- The soft part of a pliers handle, between the palm and a hard PP core on a steel tang. It also gives the thumb something to push against.
- Datums: the pivot, and the centreline of the shut tool.
- The core has a recess 1.5 mm deep over its back, ending in a step 130 mm behind the pivot. Ahead of about 50 mm the recess goes all round. The core stops at 35.5 mm, where it is 15 mm thick and lies 1.8 to 14.7 mm off the centreline.
- Three slots in the core's back, about 1.5 mm wide, at 56, 85 and 114 mm, reach the tang.
- Ahead of the core the bare tang is 9.5 mm thick and lies about 3 to 12 mm off the centreline.
- Keep to this side of the centreline.
- Up to 500 N of squeeze, with sweat, oil and rubbing.
- Two per tool: 400,000 a year.

Peeling is the main risk, since the hand rubs along every edge. I mould the cushion as a second shot of yellow TPE, about 60 Shore A, in a grade that bonds to the PP.

- **Back:** 1.5 mm thick, it fills the recess flush and ends square against the step, with no thin lip to lift.
- **Slots:** the material runs into the three slots and keys the cushion to the core as well as bonding to it.
- **Front:** it closes into a collar round the whole handle, so the front cannot be rolled back.
- **Thumb flare:** the collar swells to about 20 mm off the centreline, some 3 mm above the grip just behind it. Ahead of the core the flare is TPE right down to the tang, so it gives under the thumb.

The mould shuts on the core's bare side and on the steel shank. The gate is at the joint end, away from the palm.

The model, in CadQuery:

```python
"""Grip cushion. The soft second shot, with the thumb flare."""

from math import radians, tan
import cadquery as cq

DRAFT = 5
TANG = [(-9, 1, 11.7), (-21, 0.7, 11.5), (-32, 2.6, 12), (-44, 6.6, 14.3), (-56, 10.6, 17.7), (-70, 13.5, 20.9),
        (-85, 15.1, 22.5), (-100, 14.5, 21.7), (-114, 12.9, 19.7), (-128, 12.6, 19.4), (-144, 14.3, 19.8)]
TANG_HALF = 4.75
TANG_RADII = 2, 1.5  # outer and inner corners
GRIP = [(-33, 1.9, -29.8, 14.5, 7.8), (-33.7, 0.9, -30.4, 18, 8.7), (-35.3, 0.7, -33.8, 20.3, 9), (-37, 1.1, -36.4, 19, 9),
        (-39, 1.7, -38.7, 16.3, 9), (-42, 2.6, -42, 16.9, 9), (-48, 4.9, -48, 18.6, 9), (-57, 8.2, -57, 21.2, 9),
        (-70, 11.6, -70, 24.2, 9), (-85, 13.4, -85, 25.8, 9), (-100, 12.5, -100, 24.9, 9), (-114, 10.4, -114, 22.9, 9),
        (-126, 10, -126, 22.4, 9), (-135, 10.4, -135, 22.6, 9), (-141, 11.2, -141, 22.7, 8.3),
        (-144.7, 12.7, -144.7, 21.5, 6.2), (-146.6, 14.8, -146.6, 19.4, 3.2), (-147, 16.4, -147, 17.8, 1)]
FULLNESS = 0.76  # how far a section fills the corners of its box; an ellipse has 0.71
CUSHION = 1.5  # thickness
CORE = [(-35.5, 0.3, -35.5, 16.2, 9), *GRIP[5:-4]]  # the core lies one cushion inside these, without the flare
BACK_EDGE = [(-130, 25), (-130, 22), (-127.5, 20), (-122, 18.8), (-113, 18.3), (-102, 19.1), (-89, 20.5), (-72.5, 21)]
THUMB_EDGE = [BACK_EDGE[-1], (-66, 17.8), (-59.5, 16.1), (-53, 15.7), (-49.8, 14.7), (-48.6, 12.3), (-50.5, 9), (-55, 5)]
STEP_LEAN = (-0.04, 0.025, 1)  # draft of the step at that edge
PADS = -56, -85, -114  # the first mould's pads cradle the tang's back here; the cushion fills their slots
PAD_W, PAD_BITE, PAD_DRAFT = 1.5, 1.3, 1
REST = max(row[-1] for row in GRIP)  # the tool lies on its grips


def forged_section(x, y0, y1, half, r0, r1):
    """A section across x with draft to both sides of the parting, and round corners."""
    lean = half * tan(radians(DRAFT))
    section = cq.Wire.makePolygon(
        [(y0, 0), (y0 + lean, -half), (y1 - lean, -half), (y1, 0), (y1 - lean, half), (y0 + lean, half)], close=True
    )
    for y, r in ((y0 + lean, r0), (y1 - lean, r1)):
        section = section.fillet2D(r, [v for v in section.Vertices() if abs(v.X - y) < 1e-6])
    return section.moved(cq.Plane.named("YZ", (x, 0, 0)).location)


def tang():
    return cq.Solid.makeLoft([forged_section(x, -outer, -inner, TANG_HALF, *TANG_RADII) for x, inner, outer in TANG])


def grip_section(x0, y0, x1, y1, half, inset):
    """A full oval that stands upright on the line from the inner to the outer edge."""
    inner, outer, f = cq.Vector(x0, -y0, 0), cq.Vector(x1, -y1, 0), FULLNESS
    across = (outer - inner) * 0.5 - (outer - inner).normalized() * inset
    up = cq.Vector(0, 0, half - inset)
    oval = [(f, -f), (0, -1), (-f, -f), (-1, 0), (-f, f), (0, 1), (f, f), (1, 0)]
    points = [(inner + outer) * 0.5 + across * u + up * v for u, v in oval]
    return cq.Wire.assembleEdges([cq.Edge.makeSpline(points, periodic=True, parameters=list(range(9)))])


def grip_sections(rows, inset=0):
    """Two sections between each pair of rows, which eases the bends of the loft."""
    eased = [[p + (q - p) * t for p, q in zip(a, b)] for a, b in zip(rows, rows[1:]) for t in (0.25, 0.75)]
    return [grip_section(*row, inset) for row in (rows[0], *eased[1:-1], rows[-1])]


def grip_body():
    return cq.Solid.makeLoft(grip_sections(GRIP))


def cushion_zone():
    """The room outside the core on the back and at the front of a grip, above the parting."""
    outline = (
        cq.Workplane("XY")
        .spline([(x, -y) for x, y in BACK_EDGE])
        .spline([(x, -y) for x, y in THUMB_EDGE])
        .lineTo(0, REST)
        .lineTo(0, -4 * REST)
        .lineTo(BACK_EDGE[0][0], -BACK_EDGE[0][1] - REST)
        .close()
        .val()
    )
    step = cq.Solid.extrudeLinear(cq.Face.makeFromWires(outline), cq.Vector(*STEP_LEAN) * (2 * REST))
    zone = cq.Workplane(obj=step).cut(cq.Solid.makeLoft(grip_sections(CORE, CUSHION)))

    growth = 2 * REST * tan(radians(PAD_DRAFT))
    for x, _, outer in TANG:
        if x in PADS:
            pad = (
                cq.Workplane("XY", origin=(x, PAD_BITE - outer - REST / 2, 0))
                .rect(PAD_W, REST)
                .workplane(offset=REST)
                .rect(PAD_W + growth, REST + growth)
                .loft()
            )
            zone = zone.union(pad)
    return zone


# the halves meet at the parting
cushion = cushion_zone().intersect(cq.Workplane(obj=grip_body())).mirror("XY", union=True)
cushion = cushion.cut(cq.Workplane(obj=tang()))

result = cushion
```
